This is the see-through bowl of a hand-powered food chopper; a rotor stands in it and a lid locks on top. Heights are from the worktop.

- Hold 500 ml below 62 mm.
- Rim at 74 mm, within the lid's 130 mm plate. The lid's skirt, 122 mm across, enters by 12 mm, tapering 2 degrees a side.
- The skirt has three grooves, 120 degrees apart, 3 mm high and centred at 68.5 mm. Their bottoms are at 59.3 mm radius, and round each the skirt's face is sunk by 0.1 mm over a width of 40 mm. They must hold the lid after a short twist.
- The rotor's foot rests at 7.2 mm and has a bore 6.3 mm wide and 10.5 mm deep.
- Blades sweep a 108 mm circle at 19 and 39 mm. Food must not circle with them.
- A soft ring, 107 mm inside and 114 mm outside, is moulded into the underside between 1.2 and 4 mm.
- The palm presses with 100 N.
- 500,000 a year; moulds may have straight slides but no lifters.

The locking lugs decide the material. Without lifters they must strip off the core, so they stand only 1 mm proud and slope at 45 degrees underneath. The wall still stretches by about 1.6%, which is risky in SAN, so the bowl is injection moulded in clear ABS.

The wall is 2.2 mm thick and tapers 2 degrees, to match the skirt and release the core. Faint panels, 0.15 mm high, centre the skirt at the lugs, but only slightly: they leave it 0.25 mm a side there, against 0.3 mm elsewhere. Their lower ends are bare for 1.5 mm on each side of the rib below, where square ledges, 0.15 mm deep, would catch on the core as it draws. So they slope at 45 degrees, like the lugs.

Six ribs, 2.6 mm deep, stop the food from circling and clear the blades by a good 2.5 mm. Flutes outside, 2 mm deep, keep the section behind each rib near 2.8 mm, so that it doesn't sink.

The rotor turns on a 6 mm pin, 10 mm high, which leaves 0.3 mm of play. A 17 mm pad lifts its foot off the floor. The gate is under the pin, so the flow is even all round and its mark is hidden. Two lips under the floor form the ring's groove.

The model, in FreeCAD:

```python
"""Bowl."""

import FreeCAD as App
import Part
from FreeCAD import Vector
from math import degrees, radians, sin, tan

draft = 0.6
bowl_d, bowl_h, bowl_wall, bowl_taper, rim_lip = 127, 74, 2.2, 2, 0.3
floor_z, floor_t = 4, 2.5
foot_r, foot_z, foot_lip = 58.3, 1.2, 1.3
ring_w = 3.5  # the ring is moulded into a groove in the foot
pad_d, pad_z, pin_d, pin_h = 17, 7.2, 6, 10
sprue_d = 3.5  # the gate's stub under the pin
ribs, rib_w, rib_depth, rib_top, flute_w, flute_depth = 6, 10, 2.6, 54.5, 7, 2
lugs, lug_at, lug_l, lug_h, lug_drop = 3, 60, 9, 2.5, 5.5
lug_rise, lug_ramp = 1, 45  # low and sloped underneath, so that the bowl strips off a core without lifters
panel_w, panel_rise, witness = 13, 0.15, 0.1  # the faint panel round each lug, and the depth by which the lid's skirt is sunk round each groove
flare = 32  # slope of the ribs' sides and the lugs' ends

origin, z_axis = Vector(0, 0, 0), Vector(0, 0, 1)


def lean(height, angle=draft):
    return height * tan(radians(angle))


def wall_r(z):
    """Outside radius of the bowl at height z."""
    return bowl_d / 2 - lean(bowl_h - z, bowl_taper)


def bore_r(z):
    return wall_r(z) - bowl_wall


floor_top = floor_z + floor_t
lug_z = bowl_h - lug_drop - lug_h / 2
lug_r = bore_r(lug_z) - panel_rise - lug_rise
ring_r = foot_r - foot_lip


def outline(*corners):
    """A closed wire through corners (u, v) or (u, v, fillet radius)."""
    points = [Vector(c[0], c[1], 0) for c in corners]
    bends = []
    for i, corner in enumerate(corners):
        p = points[i]
        if len(corner) == 2:
            bends.append((p,))
            continue
        radius = corner[2]
        back = (points[i - 1] - p).normalize()
        ahead = (points[(i + 1) % len(points)] - p).normalize()
        half = back.getAngle(ahead) / 2
        setback = radius / tan(half)
        middle = (back + ahead).normalize() * (radius / sin(half) - radius)
        bends.append((p + back * setback, p + middle, p + ahead * setback))
    edges = []
    for i, bend in enumerate(bends):
        if len(bend) == 3:
            edges.append(Part.Arc(*bend).toShape())
        edges.append(Part.LineSegment(bend[-1], bends[(i + 1) % len(bends)][0]).toShape())
    return Part.Wire(edges)


def turned(profile, angle):
    """Revolve a profile of (radius, height) about Z, starting from the XZ plane."""
    upright = profile.rotated(origin, Vector(1, 0, 0), 90)
    return Part.Face(upright).revolve(origin, z_axis, angle)


def rib_section(z, width, depth):
    r = bore_r(z)
    root, crest = width / 2 + lean(0.8, flare), width / 2 - lean(depth, flare)
    section = outline((r + 0.8, -root), (r + 0.8, root), (r - depth, crest, 1.5), (r - depth, -crest, 1.5))
    return section.translated(Vector(0, 0, z))


def flute_section(z, width):
    r = wall_r(z)
    ellipse = Part.Ellipse(Vector(r, width / 2, z), Vector(r - flute_depth, 0, z), Vector(r, 0, z))
    return Part.Wire(ellipse.toShape())


def lug_section(rise):
    x = lug_r + rise
    low, top = lug_z - lean(rise - lug_rise + panel_rise + witness, lug_ramp), lug_z + lug_h + lean(rise - lug_rise, 10)
    middle, radius = (low + top) / 2, (top - low) / 2
    end = lug_l / 2 + lean(rise - lug_rise, flare)
    flat = end - radius
    a, b = Vector(x, -flat, top), Vector(x, flat, top)
    c, d = Vector(x, flat, low), Vector(x, -flat, low)
    return Part.Wire([
        Part.LineSegment(a, b).toShape(),
        Part.Arc(b, Vector(x, end, middle), c).toShape(),
        Part.LineSegment(c, d).toShape(),
        Part.Arc(d, Vector(x, -end, middle), a).toShape(),
    ])


# Ribs, fluted from outside, stop the food from circling; the lugs lock the lid.
inner = ring_r - ring_w
rib = Part.makeLoft([
    rib_section(floor_top - 0.5, rib_w + 1, rib_depth),
    rib_section(rib_top - 1, rib_w, rib_depth),
    rib_section(rib_top, rib_w - 0.2, rib_depth - 0.9),
], True, True)

flute_top = rib_top - floor_t
flute = Part.makeLoft([flute_section(foot_z, flute_w + 1), flute_section(flute_top, flute_w)], True)

turn = degrees(panel_w / bore_r(bowl_h))
low, high = rib_top - 0.5, bowl_h - 1.2
panel = turned(outline(
    (bore_r(low) + 1, low - lean(1 + panel_rise, lug_ramp)), (bore_r(low) - panel_rise, low),  # sloped like the lugs, to strip off the core
    (bore_r(high) - panel_rise, high), (bore_r(high) + 1, high + 0.5)), turn)
panel = panel.rotated(origin, z_axis, -turn / 2)

lug = Part.makeLoft([lug_section(rise) for rise in (0, lug_rise + 0.6)], True)

bowl = turned(outline(
    (0, foot_z), (sprue_d / 2, foot_z), (sprue_d / 2 + 0.1, floor_z),
    (inner - foot_lip, floor_z, 0.5), (inner - foot_lip, foot_z), (inner, foot_z), (inner, floor_z),
    (ring_r, floor_z), (ring_r, foot_z), (foot_r - 0.4, foot_z), (foot_r, foot_z + 0.5), (foot_r, floor_z - 0.8), (wall_r(7), 7, 7),
    (wall_r(bowl_h - 3), bowl_h - 3), (bowl_d / 2 + rim_lip, bowl_h - 1), (bowl_d / 2 + rim_lip, bowl_h, 0.7),
    (bore_r(bowl_h) + 0.5, bowl_h), (bore_r(bowl_h - 1), bowl_h - 1), (bore_r(floor_top), floor_top, 3), (pad_d / 2 + 0.7, floor_top), (pad_d / 2, pad_z),
    (pin_d / 2, pad_z, 0.8), (pin_d / 2 - lean(pin_h), pad_z + pin_h, 0.8), (0, pad_z + pin_h)), 360)
for i in range(ribs):
    angle = i * 360 / ribs
    bowl = bowl.fuse(rib.rotated(origin, z_axis, angle))
    bowl = bowl.cut(flute.rotated(origin, z_axis, angle))
for i in range(lugs):
    angle = lug_at + i * 360 / lugs
    bowl = bowl.fuse(panel.rotated(origin, z_axis, angle))
    bowl = bowl.fuse(lug.rotated(origin, z_axis, angle))

result = bowl.removeSplitter()
Part.show(result)
```
